Design the side cover of a pool robot's top. It also latches the top to the base, and opens by hand. Datum: x from mid-length, y from the centre plane, z from the floor.

- **Top's wall:** 2.5 mm thick, outer face at y 130 at z 82, leaning in 1.5°. Its roof edge is at z 187.5 at mid-length and falls to about 170 at x ±118.
- **Slots in it:** 12.3 × 2 mm, at x ±35 and ±100, lower edge z 159.9. Behind each, at y 119.5, a boss faces down at z 161.5, with a pilot for a 2.9 mm screw.
- **Vent:** 3 mm, at x 0, z 183. No air may stay behind the cover.
- **Wheels:** 120 mm, centred at x ±140, z 60, from y 135 outward.
- **Base ledge:** edge y 129.9, underside z 78.8, rising inward 1 in 4 over x ±23. The wall below stands 2.9 mm back.

Hauled out full, the base hangs 80 N on each cover. Sun and chlorinated water; 40,000 a year.

The cover has to be a hanger and a spring as well, so I mould it in one piece, in ASA for the sun, with a 2.5 mm wall and a hollow back that opens to the vent.

Four tabs, 12 mm wide and 1.8 mm thick at the wall, go through the slots and are screwed up against the bosses. Each carries 20 N. The cover is 11 mm deep and overlaps the tyres, so its lower edge arches over them with 13 mm to spare.

Between the arches a tongue runs down to z 59. Its hook is 40 mm wide and reaches 2.4 mm behind the wall's face. The hook's upper face slopes with the ledge, so 80 N of weight pulls it inward with 20 N rather than off. Below it, five ribs with 12° ramps spread the tongue as the top is pressed down. The long free panel under the tabs does the bending. An oval dish, 3.5 mm deep, shows the thumb where to go.

The part in build123d (millimetres):

```python
"""Side panel. Here x runs from mid-length, y is the height above the floor, up the leaning wall of the top, and z points outward from that wall's outer face."""

import math
from functools import cache
from build123d import *

WALL = 2.5
DRAFT = 1.5
LEAN = math.tan(math.radians(DRAFT))
PIN_DRAFT = 0.6  # on core pins, bores and what fits them
SCREW_D = 2.9
RIM_Z, HALF_L, END_R = 82, 190, 505
HALF_W = 130
DOME_Z, DOME_DROP, DOME_FULLNESS = 194, 6.5, 2.7
GLAND_Z = 220
PANEL_DEPTH, PANEL_EDGE = 11, 5
PANEL_HALF_L, PANEL_TOP = 169, 185.5
ARCH = [(66, RIM_Z), (107, 126.5), (172, 146)]  # wheel arch: foot, middle, beyond the wing's tip
TONGUE = [(43, RIM_Z), (31, 59)]  # root, tip
DISH_HALF_L, DISH_HALF_H, DISH_Z, DISH_DEPTH = 46, 29, 87, 3.5
TAB_X, TAB_Z, TAB_W, TAB_T, TAB_SCREW_Y = (-100, -35, 35, 100), 160, 12, 1.8, 119.5  # tabs through the shell's wall, screwed from below
HOOK_HALF_L, HOOK_BITE, HOOK_SLOPE, HOOK_PLAY, HOOK_RIBS, HOOK_RAMP = 20, 2.4, 0.25, 0.4, 5, 12
PANEL_GATE = (8, 1.6)  # land for the gate at the top of the seam
LEDGE_Z = RIM_Z - WALL
CATCH_Z = LEDGE_Z - 0.7  # lower edge of the ledge where a hook catches
SIDE = Pos(0, -HALF_W, RIM_Z) * Rot(90 - DRAFT, 0, 0) * Pos(0, -RIM_Z, 0)
TAB_ROOT = RIM_Z + (TAB_Z + TAB_T / 2 - RIM_Z) * math.hypot(1, LEAN)
TAB_TOP = SIDE * Pos(0, TAB_ROOT + TAB_T / 2, 0) * Rot(-90 - PIN_DRAFT, 0, 0)


def polar(radius, angle):
    return radius * math.cos(math.radians(angle)), radius * math.sin(math.radians(angle))


def polygon(plane, *points):
    with BuildSketch(plane) as sketch:
        Polygon(*points, align=None)
    return sketch.sketch


def disc(plane, radius, at=(0, 0)):
    with BuildSketch(plane) as sketch:
        with Locations(at):
            Circle(radius)
    return sketch.sketch


def oblong(plane, length, width, radius=0, at=(0, 0)):
    with BuildSketch(plane) as sketch:
        with Locations(at):
            RectangleRounded(length, width, radius) if radius else Rectangle(length, width)
    return sketch.sketch


def level(z):
    return Plane.XY.offset(z)


def station(x):
    return Plane.YZ.offset(x)


def arch(plane, half, foot, top, fullness):
    """A full, rounded arch whose flanks lean in by the draft."""
    points = []
    for step in range(19):
        c, s = polar(1, 10 * step)
        reach = (abs(c) ** fullness + abs(s) ** fullness) ** (-1 / fullness)
        rise = (top - foot) * reach * s
        points.append(((half - LEAN * rise) * reach * c, foot + rise))
    with BuildSketch(plane) as sketch:
        with BuildLine():
            Spline(*points, tangents=[(-LEAN, 1), (-LEAN, -1)])
            Line(points[-1], points[0])
        make_face()
    return sketch.sketch


def half_length(y):
    return HALF_L - END_R + math.sqrt(END_R**2 - y**2)


def panel_body(inset, foot):
    """The side panel's outer form, which carries the shell's shoulder on. Its y is the height above the floor."""
    depth, radius, straight = PANEL_DEPTH - inset, PANEL_EDGE - inset, PANEL_DEPTH - PANEL_EDGE
    root_half, root_top = half_length(HALF_W - 3) + 0.2, DOME_Z - DOME_DROP + 0.3
    rows = [(foot + (straight - foot) * k / 3, 0) for k in range(3)]
    rows += [(straight + radius * polar(1, a)[1] / polar(1, 78)[1], radius - polar(radius, a)[0]) for a in (0, 26, 52, 78)]
    with BuildPart() as body:
        loft([arch(level(z), root_half + (PANEL_HALF_L - root_half) * z / PANEL_DEPTH - inset - turn, RIM_Z - 6, root_top + (PANEL_TOP - root_top) * z / PANEL_DEPTH - inset - turn, DOME_FULLNESS) for z, turn in rows])
        extrude(oblong(level(foot), 2 * ARCH[1][0], 30, at=(0, RIM_Z - 18)), amount=depth - foot)
    return body.part


def dish(grow):
    """The tool form of the oval thumb dish: a barrel of two crossing radii."""
    across, lengthwise = ((half**2 + DISH_DEPTH**2) / (2 * DISH_DEPTH) for half in (DISH_HALF_H, DISH_HALF_L))
    floor, reach = PANEL_DEPTH - DISH_DEPTH - grow, 1.6 * DISH_HALF_L
    rise = lengthwise - math.sqrt(lengthwise**2 - reach**2)
    with BuildPart() as body:
        with BuildSketch(Plane.XZ.offset(-DISH_Z)):
            with BuildLine():
                ThreePointArc((-reach, floor + rise), (0, floor), (reach, floor + rise))
                Polyline((reach, floor + rise), (reach, floor + 40), (-reach, floor + 40), (-reach, floor + rise))
            make_face()
        section = body.pending_faces[0]
        body.pending_faces.clear()
        swing = Axis((0, DISH_Z, floor + across), (1, 0, 0))
        revolve(section.rotate(swing, -25), swing, 50)
    return body.part


def panel_outline(z):
    """What is left of the panel between the wheel arches, down to the latch tongue."""
    (root_x, root_z), (tip_x, tip_z) = TONGUE
    with BuildSketch(level(z)) as sketch:
        with BuildLine():
            ThreePointArc(*ARCH)
            Polyline(ARCH[2], (ARCH[2][0], GLAND_Z), (0, GLAND_Z))
            Polyline(ARCH[0], (root_x - 2.5, root_z), (tip_x + 1.5, tip_z), (0, tip_z))
            mirror(about=Plane.YZ)
        make_face()
        fillet([v for v in sketch.vertices() if v.Y < RIM_Z + 1 and 1 < abs(v.X) < root_x], 9)
        fillet([v for v in sketch.vertices() if abs(abs(v.X) - ARCH[0][0]) < 0.1], 5)
    return sketch.sketch


@cache
def panel_skin():
    with BuildPart() as skin:
        add(panel_body(0, 0))
        add(dish(0), mode=Mode.SUBTRACT)
        extrude(panel_outline(-2), amount=PANEL_DEPTH + 3, mode=Mode.INTERSECT)
        extrude(oblong(Plane.XY, PANEL_GATE[0] + 1, 2, at=(0, skin.part.bounding_box().max.Y - 0.95)), amount=PANEL_GATE[1] + 0.2, taper=1)
    return skin.part


@cache
def panel_room():
    """The hollow back of a side panel, less the roots of its tabs and their cheeks, which lie on the shell"""
    with BuildPart() as room:
        add(panel_body(WALL, -1))
        add(dish(WALL), mode=Mode.SUBTRACT)
        for x in TAB_X:
            extrude(oblong(Plane.XY, TAB_W, TAB_T, at=(x, TAB_ROOT)), amount=PANEL_DEPTH - 1, taper=-PIN_DRAFT, mode=Mode.SUBTRACT)
            for s in (1, -1):
                extrude(oblong(Plane.XY, 1.3, 16, at=(x + s * TAB_W / 2, TAB_ROOT)), amount=PANEL_DEPTH - 1, taper=-PIN_DRAFT, mode=Mode.SUBTRACT)
    return room.part


def panel_tab(x):
    """A wedge, whose level underside lies in the slot that locates the panel and bears the weight of the base"""
    seat = Plane(SIDE.inverse() * Pos(x, -TAB_SCREW_Y, TAB_Z))
    with BuildPart() as tab:
        extrude(oblong(seat, TAB_W, 20, 3, (0, -5.5)), amount=2 * TAB_T)
        extrude(disc(seat, SCREW_D / 2 + 0.1), amount=2 * TAB_T, mode=Mode.SUBTRACT)
        for face in (Plane.XY, Plane(SIDE.inverse() * TAB_TOP)):
            split(bisect_by=face, keep=Keep.BOTTOM)
    return tab.part


def latch_hook():
    """Its ramps spread the tongue as the shell goes down; its face leans back, so the weight of a full base draws it home"""
    catch, back = CATCH_Z - HOOK_PLAY, PANEL_DEPTH - DISH_DEPTH - 0.6
    foot = catch - 1.3 - (HOOK_BITE + 0.3) / math.tan(math.radians(HOOK_RAMP))
    with BuildPart() as hook:
        extrude(polygon(Plane.YZ, (catch + HOOK_SLOPE * HOOK_BITE, -HOOK_BITE), (catch, 0), (catch, back), (catch - 1.6, back), (catch - 1.3, -HOOK_BITE)), amount=HOOK_HALF_L, both=True)
        for k in range(HOOK_RIBS):
            x = (HOOK_HALF_L - 2) * (2 * k / (HOOK_RIBS - 1) - 1)
            extrude(polygon(station(x), (catch - 0.5, -HOOK_BITE), (catch - 0.5, back + 0.4), (foot - 3, back + 2.1), (foot, 0.3), (catch - 1.3, -HOOK_BITE)), amount=0.8, both=True)
        draft(hook.faces().filter_by(Axis.X), level(0), -1)
    return hook.part


@cache
def make_side_panel():
    with BuildPart() as panel:
        add(panel_skin())
        add(panel_room(), mode=Mode.SUBTRACT)
        add([latch_hook(), *(panel_tab(x) for x in TAB_X)])
    return panel.part


result = make_side_panel()
```
